After a servo rotor is built, small amounts of metal are drilled away at both ends until it is balanced. The magnets and laminations can't be drilled, so each end of the stack needs a sacrificial ring that also closes the stack.

- Shaft seat: 42.05 mm diameter, plain. One ring stops against a 48 mm collar.
- It turns inside a 76 mm stator bore, at up to 2,000 rpm.
- Room along the shaft: 4 mm between that collar and the stack, 6 mm at the other end.
- Magnets end flush with the stack, between radii 32.5 and 37. The ring mustn't bridge their field.
- At least 60 g mm must be removable at each end.
- It must not creep along or round the shaft.
- 20,000 a year.

Ordinary steel across the magnets' ends would short their field, so the ring is austenitic stainless. Grade 303 turns and drills easily. It is parted from tube, which wastes less than bar with a 42 mm bore.

The outside is 72 mm, which covers most of the magnets' ends and leaves 2 mm to the stator. It is 4 mm thick, to fill the gap at the collar. A 5 mm hole drilled 3 mm deep, measured to the tip of a 140° point, stays clear of the magnets behind and removes about 0.37 g; at 32 mm radius that is 12 g mm. Six side by side give about 67, for the 60 asked.

The bore is 42.0, so 0.05 mm of interference holds it without key or glue. Hoop stress at the bore is about 150 MPa, below the steel's yield. Chamfers of 0.5 mm lead it onto the seat.

CAD program (CadQuery, mm):

```python
"""Balancing disc."""

import cadquery as cq

DISC_D = 72
DISC_T = 4
ROTOR_SEAT_D = 42


result = (
    cq.Workplane("XY")
    .circle(DISC_D / 2)
    .circle(ROTOR_SEAT_D / 2)
    .extrude(DISC_T)
    .edges("%CIRCLE")
    .chamfer(0.5)
)
```
